Inside a breaker tank, a ring-shaped current transformer surrounds the inner end of a bushing. This part encloses its core and winding and holds them in place. The datum is the bushing's axis at the ring's mid-plane.

- Winding with core: 86 mm bore, 150 mm outside, 34 mm wide, about 3 kg.
- Bushing: 70 mm across, pushed through later; 3 mm clear all round.
- Two brass terminals, 8 mm across and 12 mm long, start at radius 75 mm, one straight up and one 20° aside. Their ends stay bare.
- Support: a steel rail, its top 104 mm below the axis, from 22 to 82 mm towards the tank's middle. Two M8 threads lie 36 mm that way, 52 mm to either side, and are reached only from above.
- Room: 30 mm to the tank wall, 38 mm inward to the pole's support (56 mm at rail level), 85 mm sideways.
- At most 150 V to earth; dry SF6.
- 2,400 a year.

Epoxy cast round the finished core and winding insulates the wire, locks it in place and forms the foot in the same pour.

The ring has a 76 mm bore, a 160 mm outside and a width of 44 mm. That puts about 5 mm of resin round the winding and leaves 3 mm round the bushing. It is thickest at its mid-plane, with 1° of draft each way so that the mould's halves draw off it.

A 60 x 36 mm column leads down to a foot 15 mm thick. The rail ends 22 mm short of the mid-plane, so the foot reaches 48 mm inward to lie on it. The centres of its 9 mm holes are then 14 mm clear of the ring's side, and a key comes straight down to the screws. The whole weighs about 40 N and overhangs the rail's edge by 22 mm. The screws, 14 mm inside that edge, hold down only 40 x 22 / 14 = 63 N.

Foot and column leave the mould along the ring's axis too. A taper that ran upwards would give their sides and the foot's top no draft that way, and foot corners rounded by 6 mm at the mid-plane would lock the inner half in. So both narrow by 1° along the axis, away from the mid-plane, and the foot's corners are square there. Over its 48 mm the foot's top falls by 0.8 mm, which leaves 14.2 mm of thickness at the inner end and 14.4 mm at the screws. A plate that draws downwards forms the flat sole and carries the pins for the screw holes.

Bosses of 16 mm support the terminals and leave their last 1 mm bare for the cable lugs.

The model, in build123d:

```python
"""Phase CT casting. The origin is the brief's datum; y (here REAR) points up, and z (here ABOVE) towards the tank's middle."""

import math
from build123d import *

UP = (Align.CENTER, Align.CENTER, Align.MIN)
RIGHT, LEFT, REAR, FRONT, ABOVE, BELOW = (Vector(v) for v in ((1, 0, 0), (-1, 0, 0), (0, 1, 0), (0, -1, 0), (0, 0, 1), (0, 0, -1)))
SIDES = (-1, 1)


def polar(radius, angle):
    return Vector(radius, 0).rotate(Axis.Z, angle)


M8_HOLE = 9
WALL = 3
FLOOR_Z = 75
POLE_Z = 197
RESIN_FOOT = 15
RAIL_T = 15
RAIL_Z = FLOOR_Z + WALL + RAIL_T
CT_X = 204
CT_WIDE = 44
CT_BORE = 76
PHASE_CT_D = 160
CT_RESIN = 5
CT_COPPER = 3
CT_BOLT_X = 168
CT_BOLT_Y = 52
CT_LEADS = (90, 110)
CT_TERMINAL = (8, 12)
RESIN_DRAFT = 1


def outline(*points, plane=Plane.XY):
    """A polygon; a third number rounds that corner."""
    with BuildSketch() as sketch:
        with BuildLine():
            Polyline(*[tuple(p)[:2] for p in points], close=True)
        make_face()
        for p in points:
            if isinstance(p, tuple) and len(p) == 3:
                fillet(sketch.vertices().sort_by_distance(p[:2])[0], p[2])
    face = sketch.face()
    return plane * (face if face.normal_at().Z > 0 else -face)


def bore(d, at, way, depth):
    with Locations(Plane(at, z_dir=way)):
        Cylinder(d / 2, depth, align=UP, mode=Mode.SUBTRACT)


def ct_ring(outside, straight, inset, mode=Mode.ADD, draft=0):
    """A ring of rounded section, drawn out to an oval by straight."""
    near, far, half = CT_BORE / 2 + inset, outside / 2 - inset, CT_WIDE / 2 - inset
    lean, r = half * math.tan(math.radians(draft)), CT_RESIN + CT_COPPER - inset
    corners = [(x, z, r) if r else (x, z) for x, z in ((far - lean, -half), (far - lean, half), (near + lean, half), (near + lean, -half))]
    points = [corners[0], (far, 0), *corners[1:3], (near, 0), corners[3]] if draft else corners
    for s in SIDES if straight else [1]:
        face = outline(*points, plane=Plane((s * straight / 2, 0, 0), FRONT * s, LEFT * s))
        revolve(face, Axis((s * straight / 2, 0, 0), ABOVE), 180 if straight else 360, mode=mode)
        if straight:
            extrude(face, straight, dir=LEFT * s, mode=mode)


def ct_core(outside, straight):
    with BuildPart() as part:
        ct_ring(outside, straight, CT_RESIN + CT_COPPER)
    return part.part


def ct_winding(outside, straight):
    way = polar(1, sum(CT_LEADS) / 2)
    with BuildPart() as part:
        ct_ring(outside, straight, CT_RESIN)
        ct_ring(outside, straight, CT_RESIN + CT_COPPER, Mode.SUBTRACT)
        bore(4, LEFT * straight / 2 + way * outside / 2, -way, CT_RESIN + 2 * CT_COPPER)  # the first turn and the last part here
    return part.part


def ct_terminals(outside, straight):
    return [Plane(Vector(-straight / 2, 0) + polar(outside / 2 - CT_RESIN, a), z_dir=polar(1, a)) for a in CT_LEADS]


outside = PHASE_CT_D
straight = 0

sole, lug = RAIL_Z - POLE_Z, CT_X - CT_BOLT_X
top, lean = sole + RESIN_FOOT, math.tan(math.radians(RESIN_DRAFT))
foot, long = CT_BOLT_Y + 10, lug + 12  # the foot's half width, and its length from the mid-plane
column, deep = 30, CT_WIDE / 2 - 4  # the column's half width and half depth
enclosed = [ct_core(outside, straight), ct_winding(outside, straight)]
with BuildPart() as part:
    ct_ring(outside, straight, 0, draft=RESIN_DRAFT)
    for x in {-straight / 2, straight / 2}:
        floor = Plane((x, sole, 0), RIGHT, REAR)
        # Foot and column narrow along the ring's axis, away from the mid-plane, where the mould parts
        extrude(outline((-foot, 0), (long * lean - foot, -long, 6), (foot - long * lean, -long, 6), (foot, 0), plane=floor), RESIN_FOOT + 1)
        slope = [(top + lean, -1), (top + 2, -1), (top + 2, long + 1), (top - (long + 1) * lean, long + 1)]  # cuts the foot's top, before the column stands on it
        extrude(outline(*slope, plane=Plane((x, 0, 0), REAR, RIGHT)), foot + 1, both=True, mode=Mode.SUBTRACT)
        end = column - deep * lean
        extrude(outline((-column, 0), (-end, -deep, 6), (end, -deep, 6), (column, 0), (end, deep, 6), (-end, deep, 6), plane=floor), -sole - CT_BORE / 2 - 10)
        for s in SIDES:
            bore(M8_HOLE, (x + s * CT_BOLT_Y, sole, lug), REAR, RESIN_FOOT)
    for at in ct_terminals(outside, straight):
        with Locations(at):
            Cylinder(CT_TERMINAL[0], CT_TERMINAL[1] - 1, align=UP)
            Cylinder(CT_TERMINAL[0] / 2, 2 * CT_TERMINAL[1], mode=Mode.SUBTRACT)
    for piece in enclosed:
        add(piece, mode=Mode.SUBTRACT)

result = part.part
```
